- Four of these hold the skins of a drone's stabilizer apart and tie them to its spar; 240 a year.
- Datum: leading edge, on the chord plane.
- Section: symmetrical, chord 156 mm, 13 % thick, each side thickened by up to 1.3 mm toward the tail; constant along the span.
- Skins 1.0 mm thick; a tape inside the nose reaches back 9 mm.
- Spar: 12 mm round tube at x 32.
- A closing spar's front face is at x 99.
- The elevator servo's lead runs along x 65 and is threaded in with its 7 × 4.5 mm plug on.
- Air load: about 30 N per rib.
- Behind a petrol engine: vibration, −20 to 45 °C.

Since the section does not change along the span, one plate serves all four places, even where no lead passes. It is 3 mm plywood, cut by laser and varnished: light, easily bonded, and ample for 30 N.

The spar's hole is 12.2 mm, which leaves a 0.1 mm glue line. About 2.7 mm of wood stays above and below it; this is the narrowest place, and the bonded tube bridges it. The lead's hole is 11 mm, because the plug measures 8.3 mm across its corners.

The rib starts 12 mm behind the leading edge to clear the tape, and ends 0.1 mm from the closing spar, so that the two can be glued. Against the skins it has 0.18 mm, of which 0.1 mm is glue and the rest allows for the formed sheet. At the nose the allowance is larger.

The part in CadQuery (millimetres):

```python
"""Stabilizer rib. Here x runs aft from the drone's nose: the leading edge, the brief's datum, lies at x = 2040, and the chord plane at y = 0."""

import math
import cadquery as cq

SKIN = 1.0
EDGE = 1.3
GLUE, SNUG, SLACK = 0.1, 0.08, 0.3  # bond line, and what is added to it against the free side of a skin: at a seat, and elsewhere
NOSE_LAP = 9
STAB = (2040, 2196, 0.13)  # leading edge, trailing edge, thickness


def skin(t):
    """One side of the aerofoil: (station, distance from the chord plane) for t from nose to tail."""
    le, te, thick = STAB
    u = t * t
    half = 5 * thick * (0.2969 * t - 0.126 * u - 0.3516 * u ** 2 + 0.2843 * u ** 3 - 0.1036 * u ** 4)  # NACA four-digit
    return le + (te - le) * u, (te - le) * half + EDGE * u


def under(t, depth):
    """The point of the section that lies depth under the skin."""
    tt = min(max(t, 0.004), 0.996)
    dx, dh = (v - u for u, v in zip(skin(tt - 0.003), skin(tt + 0.003)))
    x, h = skin(t)
    length = math.hypot(dx, dh)
    return x + depth * dh / length, h - depth * dx / length


def contour(depth, slack, count=20):
    """Points of a half section. An aerofoil's room ends short of its tail; slack thickens the bond line at its nose, and behind it."""
    nose, flank = slack
    lip = EDGE - 0.3  # the sheet gathers to a lip at the edge
    end = math.sqrt(1 - (depth + lip - SKIN + 12 * max(depth + flank - SKIN, 0)) / (STAB[1] - STAB[0]))
    points = [under(end * k / count, depth + nose + (flank - nose) * min(max(k - 4, 0) / 3, 1)) for k in range(count + 1)]
    return [(points[0][0], 0)] + [(x, max(h, 0.1)) for x, h in points[1:]]


FIT = 2 * GLUE  # a bonded seat is this much wider than what sits in it
RIB = 3
FLAP = 46
COVE = 8
ELEVATOR_X = 2196 - FLAP
STAB_SPAR = (12, 0.9)
STAB_SPAR_X = 2072
STAB_PLUG_X = 2105

upper = contour(SKIN + GLUE, (SLACK, SNUG))
lower = [(x, -h) for x, h in upper]
parameters = list(range(len(upper)))

section = (
    cq.Workplane("XY")
    .spline(upper, parameters=parameters)
    .lineTo(*lower[-1])
    .spline(lower[::-1], parameters=parameters)
    .close()
    .extrude(RIB)
)

# from behind the nose tape to the elevator's cove
start = STAB[0] + NOSE_LAP + 3
end = ELEVATOR_X - COVE - RIB - GLUE
room = cq.Workplane("XY").box(end - start, 100, 4 * RIB, centered=(False, True, True)).translate((start, 0, 0))

result = (
    section.intersect(room)
    .faces(">Z")
    .workplane(origin=(0, 0, RIB))
    .pushPoints([(STAB_SPAR_X, 0)])
    .hole(STAB_SPAR[0] + FIT)
    .pushPoints([(STAB_PLUG_X, 0)])
    .hole(11)
)
```
